Design the toothed pulley of a robot's servo motor. It drives an AT5 belt with 36 teeth, 16 mm wide, whose middle runs 21 mm ahead of the motor's mounting face; the belt is guided elsewhere, and loads it with 3.8 N m at peak, reversing, 180 N across and 90 N along the shaft, at up to 6,000 rpm. The shaft is 15 mm across, ends 13 mm ahead of that face and has three M4 threads, 9 mm deep, at 120° on a 9 mm circle; round it, the motor's front has a 24 mm opening, which starts 2.5 mm ahead of the face, in a 40 mm pilot, with a snap ring 1 mm behind the face. The pulley must come off from the belt side, and 1,500 are needed a year.

Steel teeth outlast aluminium ones under a reversing belt, so it is C45, turned from bar, hobbed and phosphated. Bore and hub are turned first and the teeth are cut on them, which keeps the teeth true to the shaft. With the belt guided elsewhere, no flanges are needed. But a pulley without flanges must be wider than its belt: from teeth of 16 mm the belt would hang over an end as soon as it wanders. So the teeth are 20 mm wide, 2 mm more than the belt at each end.

The teeth end 11 mm ahead of the mounting face, which is 2 mm behind the shaft's end, and the hub stands out 10 mm behind them. Its bore, 12 mm deep, runs 2 mm in under the teeth and centres the pulley on the shaft. At 23 mm outside the hub clears the 24 mm opening by 0.5 mm a side, and it stops 2 mm short of the snap ring.

A recess 45 mm wide and 13 mm deep leaves a web of 5 mm in front of the shaft, and of 7 mm round the hub. Screws of 12 mm then reach 7 mm into the shaft, and their heads stay inside. At a friction of 0.15 each must clamp with 1.9 kN to carry 3.8 N m. The recess also takes weight from where it adds inertia, and leaves a rim 4.45 mm thick under the grooves.

CAD program (CadQuery, mm):

```python
"""Pulley. z = 0 is its front face, 31 mm ahead of the motor's mounting face, and z points toward the motor."""

from math import cos, radians, sin, tan
import cadquery as cq

CLEARANCE = {2.5: 2.9, 3: 3.4, 4: 4.5}
LEAD_IN, EDGE = 0.5, 0.3
FRONT_BEARING = (15, 35, 11, 21.4, 21.9)
PULLEY_TEETH = 36
PULLEY_D = 56.1
PULLEY_W = 20  # the belt's 16, and 2 more at each end
PULLEY_TOOTH_H, PULLEY_TOOTH_TIP, PULLEY_FLANK = 1.1, 1.2, 20  # ISO 17396: grooves of 50 degrees on a floor of 2.7
PULLEY_ROOT_R, PULLEY_TIP_R = 0.3, 0.4
RECESS_D, RECESS_DEPTH, RECESS_R = 45, 13, 2
PULLEY_SCREW_R, PULLEY_SCREW_ANGLES, PULLEY_M = 4.5, (36, 156, 276), 4
PULLEY_HUB_D = 23
PULLEY_HUB_L = 10
PULLEY_BORE_L = 12  # from the hub's end to the shaft's, 2 mm in under the teeth


def polar(radius, angle):
    return radius * cos(radians(angle)), radius * sin(radians(angle))


def ring(radius, angles):
    return [polar(radius, a) for a in angles]


def half_section(points):
    """The (radius, z) outline of a turned piece, ready to revolve."""
    return cq.Workplane("XZ").polyline(points).close()


def pulley_outline():
    tip, root = PULLEY_D / 2, PULLEY_D / 2 - PULLEY_TOOTH_H
    foot = PULLEY_TOOTH_TIP / 2 + 2 * PULLEY_TOOTH_H * tan(radians(PULLEY_FLANK))
    tooth = [
        (-2 * PULLEY_TOOTH_H, -foot),
        (0, -PULLEY_TOOTH_TIP / 2),
        (0, PULLEY_TOOTH_TIP / 2),
        (-2 * PULLEY_TOOTH_H, foot),
        (-2 * PULLEY_TOOTH_H, -foot),
    ]
    return (
        cq.Sketch()
        .circle(root)
        .parray(tip, 0, 360, PULLEY_TEETH)
        .polygon(tooth)
        .reset()
        .clean()
        .vertices()
        .filter(lambda v: v.Center().Length < root + 0.01)
        .fillet(PULLEY_ROOT_R)
        .reset()
        .vertices()
        .filter(lambda v: v.Center().Length > tip - 0.01)
        .fillet(PULLEY_TIP_R)
        .reset()
    )


end, tip = PULLEY_W + PULLEY_HUB_L, PULLEY_D / 2

pulley = cq.Workplane("XY").placeSketch(pulley_outline()).extrude(PULLEY_W)
for z, inward in ((0, 1), (PULLEY_W, -1)):  # the teeth's ends are chamfered
    corner = half_section([(tip - EDGE, z), (tip + EDGE, z), (tip + EDGE, z + inward * 2 * EDGE)])
    pulley = pulley.cut(corner.revolve(360, (0, 0), (0, 1)))

pulley = (
    pulley
    .union(cq.Workplane("XY").circle(PULLEY_HUB_D / 2).extrude(end))
    .cut(cq.Workplane("XY").circle(RECESS_D / 2).extrude(RECESS_DEPTH))
)
pulley = pulley.edges(cq.selectors.NearestToPointSelector((0, 0, RECESS_DEPTH))).fillet(RECESS_R)
pulley = pulley.edges(cq.selectors.NearestToPointSelector((0, 0, 0))).chamfer(EDGE)

pulley = (
    pulley
    .faces(">Z").workplane(origin=(0, 0, end))
    .hole(FRONT_BEARING[0], PULLEY_BORE_L)
    .faces(">Z").edges().chamfer(LEAD_IN)
    .faces(">Z").workplane(origin=(0, 0, end))
    .pushPoints(ring(PULLEY_SCREW_R, PULLEY_SCREW_ANGLES))
    .hole(CLEARANCE[PULLEY_M])
)

result = pulley
```
